This part closes one side of a vehicle's end hood, beside a wheel. Measure v outward from the bulkhead, z up from the rail, and depth inward from the part's outer plane, all in mm.

Requirements:
- The hood's inner faces lie at v = 210.5 and at z = 195.5. Between them the hood slopes from z = 157 on its end face to v = 172 on its top.
- The hood takes 3.2 mm rivets 16 deep: on the end face at z = 26 and 134, on the top at v = 40 and 140.
- A 125 mm wheel turns about v = 87, z = 62.3. Its tyre comes within 4 of the outer plane, and its end screw within 0.6.
- An 18 mm light sensor at v = 90, z = 157 looks out sideways. Fitters also put four fingers in there to lift the hood.
- The rail's top, z = 0, must stay clear.
- Dry hall; no load but handling.
- 500 a year.

A flat side with two folded flanges does the job, so it is laser cut from 1.5 mm aluminium 5052, folded and powder coated.

The flanges are 27 mm wide and lie under the hood's end face and top. Their 3.5 mm holes meet the rivets 16 mm in. The sloping edge has no flange; it ends 2 to 4 mm short of the hood.

The wheel's end screw would strike a closed sheet, since its head comes to 0.6 mm from the outer plane and the sheet is 1.5 mm thick. So the side is open round the wheel: an arch of 67 mm radius about the axle, 4.5 mm clear of the tread and open at the bottom.

Above it a slot of 126 x 28 mm serves both the sensor's beam and a hand. It starts 13.7 mm above the arch, which keeps a strip of metal between them. The lower edge stands 10 mm above the rail.

CAD program (build123d, mm):

```python
"""Rear left cheek."""

import math
from collections import namedtuple
from build123d import *

HALF_WIDTH = 475
DEPTH = {"front": 265, "rear": 212}
TOP = 197
HOOD_T = 1.5
UNDER_HOOD = TOP - HOOD_T
CREASE = 157
SLOPE = {"front": 80, "rear": 40}  # length of the slanted face along the aisle
WING = 10
RIVET_HOLE, RIVET_X, RIVET_Z, RIVET_V = 3.5, 459, (26, 134), (40, 140)
CHEEK_FLANGE = 27
ARCH_R = 67
HAND_SLOT_V, HAND_SLOT_Z, HAND_SLOT_L, HAND_SLOT_H = 90, 157, 126, 28
WHEEL_D = 125
AXLE_V, AXLE_Z = 87, WHEEL_D / 2 - 0.2  # the vehicle's weight flattens the tyres
X, Y, Z = Vector(1, 0, 0), Vector(0, 1, 0), Vector(0, 0, 1)
CUT = Mode.SUBTRACT


def outline(*corners):
    """A polygon; a third number rounds that corner."""
    with BuildSketch(mode=Mode.PRIVATE) as shape:
        area = sum(a[0] * b[1] - b[0] * a[1] for a, b in zip(corners, (*corners[1:], corners[0])))
        Polygon(*[c[:2] for c in (corners if area > 0 else corners[::-1])], align=None)
        for corner in corners:
            if len(corner) > 2 and corner[2]:
                fillet(shape.vertices().sort_by_distance((*corner[:2], 0))[0], corner[2])
    return shape.sketch


def slot(a, b, length, width, angle=0):
    with BuildSketch(mode=Mode.PRIVATE) as shape:
        with Locations((a, b)):
            SlotOverall(length, width, rotation=angle)
    return shape.sketch


def folded(t, *line, radius=None):
    """Section of a folded sheet: one face follows the line, the metal lies to its left; the inside radius is t, if none is given."""
    r = radius or t
    points = [Vector(*p) for p in line]
    ways = [(b - a).normalized() for a, b in zip(points, points[1:])]
    near, far = [], []
    for point, before, after in zip(points, [ways[0], *ways], [*ways, ways[-1]]):
        turn = before.cross(after).Z
        other = point + Z.cross(before + after) * (t / (1 + before.dot(after)))
        radii = (0, 0) if abs(turn) < 1e-9 else (r + t, r) if turn > 0 else (r, r + t)
        near.append((point.X, point.Y, radii[0]))
        far.append((other.X, other.Y, radii[1]))
    return outline(*near, *far[::-1])


def prism(sketch, axis, start, end, mode=Mode.ADD):
    """Extrudes along X (the sketch lies in y, z), Y (x, z) or Z (x, y)."""
    plane = Plane.YZ if axis == X else Plane.XZ if axis == Y else Plane.XY
    extrude(Pos(axis * start) * (plane * sketch), amount=abs(end - start), dir=axis * math.copysign(1, end - start), mode=mode)


Bore = namedtuple("Bore", "at along d depth kind thread mouth pitch stretch", defaults=("plain", 0, 0, 0, 0))  # stretch: it is a slot, so much longer along X


def plain(at, along, d, depth):
    return Bore(Vector(at), along, d, depth)


def stretched(hole, width):
    """The outline of a slotted hole, on the face where it begins."""
    return Plane(hole.at, x_dir=X, z_dir=hole.along) * slot(0, 0, width + hole.stretch, width)


def drill(holes):
    """Threads stand at their major diameter."""
    tools = []
    for hole in holes:
        if hole.stretch:
            extrude(stretched(hole, hole.d), amount=hole.depth, mode=CUT)
            extrude(stretched(hole, hole.mouth), amount=(hole.mouth - hole.d) / 2, taper=45, mode=CUT)
            continue
        plane = Plane(hole.at, z_dir=hole.along)
        tools.append(Solid.make_cylinder(hole.d / 2, hole.thread or hole.depth, plane))
        if hole.kind == "blind":
            core = (hole.d - hole.pitch) / 2
            tools += [Solid.make_cylinder(core, hole.depth - hole.thread, plane.offset(hole.thread)), Solid.make_cone(core, 0, 0.6 * core, plane.offset(hole.depth))]
        if hole.mouth:
            tools.append(Solid.make_cone(hole.mouth / 2, hole.d / 2, (hole.mouth - hole.d) / 2, plane))
    with Locations((0, 0, 0)):
        add(tools, mode=CUT)


def rivet_places(end, side):
    """On the hood's outside, with the way out."""
    return [(Vector(side * RIVET_X, DEPTH[end], z), Y) for z in RIVET_Z] + [(Vector(side * RIVET_X, v, TOP), Z) for v in RIVET_V]


end = "rear"
side = -1

face, bend = DEPTH[end] - HOOD_T, 2 * HOOD_T
knee_z, knee_v = CREASE - 3, DEPTH[end] - SLOPE[end] - 1
with BuildPart() as part:
    prism(outline((0, WING, 2), (face - bend, WING), (face - bend, knee_z), (knee_v, UNDER_HOOD - bend), (0, UNDER_HOOD - bend)), X, -HOOD_T, 0)
    prism(folded(HOOD_T, (0, face - 2 * bend), (0, face), (-CHEEK_FLANGE, face)), Z, WING, knee_z)
    prism(folded(HOOD_T, (0, UNDER_HOOD - 2 * bend), (0, UNDER_HOOD), (-CHEEK_FLANGE, UNDER_HOOD)), Y, 0, knee_v)
    prism(slot(AXLE_V, AXLE_Z - ARCH_R, 4 * ARCH_R, 2 * ARCH_R, 90), X, -HOOD_T, 0, CUT)  # wheel arch
    prism(slot(HAND_SLOT_V, HAND_SLOT_Z, HAND_SLOT_L, HAND_SLOT_H), X, -HOOD_T, 0, CUT)
    drill([plain(at - X * HALF_WIDTH, -way, RIVET_HOLE, 2 * HOOD_T) for at, way in rivet_places(end, 1)])
    if side < 0:
        mirror(about=Plane.YZ, mode=Mode.REPLACE)

result = part.part
```
